Design the seat for the micro servo that pans a small camera under a clear dome on a boat's deck. Measured from the servo's upright output axis and the deck: the undersides of its ears lie 17 mm up, and the ears' screw holes are 8.6 mm ahead and 19.2 mm behind. The case is 22.8 x 12.2 mm, reaches 6.1 mm ahead of the axis and 15.9 mm below the ears, and its lead comes out low at the front. The deck has two 3.2 mm holes, one 21 mm aft and 12 mm to starboard, the other 10.5 mm ahead and 12 mm to port. All must stay within a 98 mm bore centred 18 mm behind the axis. Peak torque is 0.18 N m; 60 a year.

The lead is the problem: a servo with its lead fixed low on the case can't drop into a closed frame. I leave the starboard side open, so the servo slides in sideways, and cut a way 8 mm high under the front leg for the lead.

That leaves two legs joined by a wall on the port side, 5.65 mm thick up to 10 mm high and 2.65 mm above. The case has 0.25 mm of room at each end and 1.1 mm under it. The ears stand on the legs, with 1.8 mm holes 7 mm deep for tapping screws; in front this stops 2 mm above the lead's way.

Two bosses of 8 mm take screws from under the deck. The servo's 0.18 N m over the 27.8 mm between its ears is only 6.5 N, so thin walls do. For sixty a year of so cut-up a shape I choose sintered PA12.

CAD program (build123d, mm):

```python
"""Pan mount. It is open to starboard, so the servo slides in with its lead."""

from build123d import *

DECK = 283
PAN_Z = DECK + 17
PAN_SCREWS = [(-21, -12), (10.5, 12)]
MICRO_SERVO = (22.8, 12.2, 32.3, 27.8, 0, 2.3, 6.8, 15.9, 6.1, 11.6, 4)
PILOT = {2: 1.6, 2.2: 1.8, 2.9: 2.4, 3.5: 2.8}
LOW = (Align.CENTER, Align.CENTER, Align.MIN)
UP = (0, 0, 1)
DOWN = (0, 0, -1)


def block(x0, x1, y0, y1, z0, z1, mode=Mode.ADD):
    with Locations((min(x0, x1), min(y0, y1), min(z0, z1))):
        Box(abs(x1 - x0), abs(y1 - y0), abs(z1 - z0), align=Align.MIN, mode=mode)


def post(at, along, d, length, mode=Mode.ADD):
    with Locations(Plane(at, z_dir=along)):
        Cylinder(d / 2, length, align=LOW, mode=mode)


def bore(at, along, d, depth, point=False, lead=0):
    """A hole from a point on the surface; it may end in a drill's point, and begin with a lead-in."""
    post(at, along, d, depth, Mode.SUBTRACT)
    if point:
        with Locations(Plane(at, z_dir=along).offset(depth)):
            Cone(d / 2, 0, 0.3 * d, align=LOW, mode=Mode.SUBTRACT)
    if lead:
        with Locations(Plane(at, z_dir=along)):
            Cone(d / 2 + lead, d / 2, lead, align=LOW, mode=Mode.SUBTRACT)


def servo_ears(sizes):
    length, _, _, along, across, _, _, _, axis = sizes[:9]
    return sorted({(axis - length / 2 + a * along / 2, b * across / 2) for a in (-1, 1) for b in (-1, 1)})


def servo_window(sizes):
    """The limits (x0, x1, y0, y1) of the window for a servo's case."""
    return sizes[8] - sizes[0] - 0.25, sizes[8] + 0.25, -sizes[1] / 2 - 0.25, sizes[1] / 2 + 0.25


height, (x0, x1, _, y1) = PAN_Z - DECK, servo_window(MICRO_SERVO)
with BuildPart() as mount:
    block(-25, 14.5, -12, 12, 0, 10)
    block(-24, 13, -9, 9, 0, height)
    for x, y in PAN_SCREWS:
        post((x, y, 0), UP, 8, 10)
    block(x0, x1, -16, y1, 0, height, Mode.SUBTRACT)
    block(0, 15, -16, 3, 0, 8, Mode.SUBTRACT)  # the lead's way
    for x, y in servo_ears(MICRO_SERVO):
        bore((x, y, height), DOWN, PILOT[2.2], 7)
    for x, y in PAN_SCREWS:
        bore((x, y, 0), UP, PILOT[2.9], 8.5)

result = mount.part
```
